Design the screwed head that guides and seals the rod of a single-acting lifting cylinder. It is the cylinder's only sliding seal.

1. The rod is 38.1 mm, hard chromed.
2. The barrel is 52 mm outside. From its mouth inward it has a 47 mm plain bore 13 mm deep, bevelled to 48.4 mm over the first 2 mm to lead an O-ring in, then an M46 × 1.5 thread to 40 mm.
3. Oil reaches 205 bar. At full stroke a ring on the rod, 41.7 mm across, stops against the head's inner end with up to 23.4 kN.
4. Seals in stock: a U-cup 38.1 × 44.45 × 6.35 mm, a lip wiper for the same rod, and an O-ring 44 × 2 mm with a 1.3 mm back-up ring.
5. The head must come off with a hand tool for new seals.
6. Floors and air are dusty. 200 are needed each year.

Ductile iron lets the rod run directly in the head, with no separate guide bush. The bore is 38.2 mm, and its first 46 mm is plain guide.

Outside, the piece is turned in three steps: 24 mm for the M46 × 1.5 thread, with a run-out groove; a 46.92 mm land, 12 mm long, that fits the barrel's plain bore; and a 52 mm head, 26 mm long, that seats on the barrel's mouth. The O-ring's groove is in the land, outside the thread, and is 4.1 mm wide to take the back-up ring as well.

At full stroke the thread holds oil and stop together: 1,735 mm² × 20.5 MPa = 35.6 kN. Over 20.5 mm of thread that is about 25 MPa in shear.

The U-cup sits in a 6.6 mm groove beyond the guide, and the wiper's recess opens at the outer end, where dust arrives. Two 5 mm holes in the head's rim take a hook spanner.

CAD program (OpenSCAD, mm):

```openscad
// Gland. z = 0 is its inner end and z runs outward; the barrel's mouth is at z = 36.

$fn = 96;
eps = 0.01;

INCH = 25.4;
SIDES = [-1, 1];
ROD_D = 1.5 * INCH;
BARREL_D = 52;
GLAND_THREAD = 46;
GLAND_LAND = 47;
GLAND_IN = 36;
GLAND_BORE = ROD_D + 0.1;
GLAND_HEAD = 26;
THREAD_LENGTH = 24;
CHAMFER = 1;
GROOVES = [[43.7, 20.5, 3.5], [43.8, 27.5, 4.1]];  // [d, z, width]
// for a 1-1/2 x 1-3/4 x 1/4 in U-cup and an AN wiper
CUP_GROOVE = [1.75 * INCH, 46, 6.6];
WIPER_GROOVE = [44.7, 57, 2.8];
WIPER_THROAT = 42.3;
// for a hook spanner
HOLE_D = 5;
HOLE_DEPTH = 3;
HOLE_POINT = 118;

thread_r = GLAND_THREAD / 2;
land_r = (GLAND_LAND - 0.08) / 2;
head_r = BARREL_D / 2;
length = GLAND_IN + GLAND_HEAD;

// [radius, z] from the bore along the outside, with its outer corners chamfered
module outline() {
    polygon([
        [GLAND_BORE / 2, 0],
        [thread_r - CHAMFER, 0],
        [thread_r, CHAMFER],
        [thread_r, THREAD_LENGTH],
        [land_r, THREAD_LENGTH + land_r - thread_r],
        [land_r, GLAND_IN],
        [head_r - CHAMFER, GLAND_IN],
        [head_r, GLAND_IN + CHAMFER],
        [head_r, length - CHAMFER],
        [head_r - CHAMFER, length],
        [GLAND_BORE / 2, length],
    ]);
}

module profile() {
    difference() {
        outline();

        for (g = GROOVES)
            translate([g[0] / 2, g[1]])
                square([(BARREL_D - g[0]) / 2, g[2]]);

        for (g = [CUP_GROOVE, WIPER_GROOVE, [WIPER_THROAT, WIPER_GROOVE[1], GLAND_HEAD]])
            translate([0, g[1]])
                square([g[0] / 2, g[2]]);
    }
}

// for a hook spanner
hole_tip = HOLE_DEPTH + HOLE_D / 2 / tan(HOLE_POINT / 2);

module spanner_hole() {
    rotate_extrude()
        polygon([
            [0, head_r + eps],
            [0, head_r - hole_tip],
            [HOLE_D / 2, head_r - HOLE_DEPTH],
            [HOLE_D / 2, head_r + eps],
        ]);
}

module gland() {
    difference() {
        rotate_extrude() profile();

        for (s = SIDES)
            translate([0, 0, GLAND_IN + 5])
                rotate([-90 * s, 0, 0])
                    spanner_hole();
    }
}

gland();
```
